Earlier kits of this kind drew complaints about slipping wheels, so this tread must grip a smooth indoor floor and never creep round its rim. The aluminium rim is 30 mm across and 29 mm long, with a 0.3 mm chamfer at each end. Two grooves run round it, 2 mm wide and 0.5 mm deep, beginning 6 and 20 mm from its inner end. The axle must run 19 mm above the floor. Each wheel carries 1.2 N, pushes with up to 1.05 N and turns at up to 1,500 rpm. The yearly number is 3,000.

A push of 1.05 N under 1.2 N of load needs a friction coefficient near 0.9, which calls for a soft rubber. Silicone grips smooth floors and leaves no black marks on a white track.

It is pressed round the primed rim in a hot mould, so it bonds over the whole seat. A separate stretched ring would rely on its tension alone. Two inner ribs fill the rim's grooves and key the tyre endwise, should the bond fail at an edge.

The axle height sets the outside at 38 mm, which leaves 4 mm of rubber. The tread is 28 mm wide and flat, almost the rim's full length. It starts where the inner chamfer ends and stops 0.4 mm short of the outer one. The tread's edges are rounded to 1 mm so that they don't catch or tear when the wheel scrubs sideways in a turn.

The part in CadQuery (millimetres):

```python
"""Tyre. Its axis lies along z, which points outward; the rim's inner end is at z = 4 (BOSS_L), not at the origin."""

import cadquery as cq

TYRE_D = 38
TYRE_W = 28
TYRE_EDGE = 1
HUB_D = 30
BOSS_L = 4
HUB_CHAMFER = 0.3
KEY_GROOVES = (10, 24)  # where the grooves that key the tyre begin
KEY_GROOVE_W = 2
KEY_GROOVE_DEPTH = 0.5

tyre = (
    cq.Workplane("XY", origin=(0, 0, BOSS_L + HUB_CHAMFER))
    .circle(TYRE_D / 2)
    .circle(HUB_D / 2)
    .extrude(TYRE_W)
    .edges(cq.selectors.RadiusNthSelector(-1))
    .fillet(TYRE_EDGE)
)
for z in KEY_GROOVES:
    key = (
        cq.Workplane("XY", origin=(0, 0, z))
        .circle(HUB_D / 2)
        .circle(HUB_D / 2 - KEY_GROOVE_DEPTH)
        .extrude(KEY_GROOVE_W)
    )
    tyre = tyre.union(key)

result = tyre
```
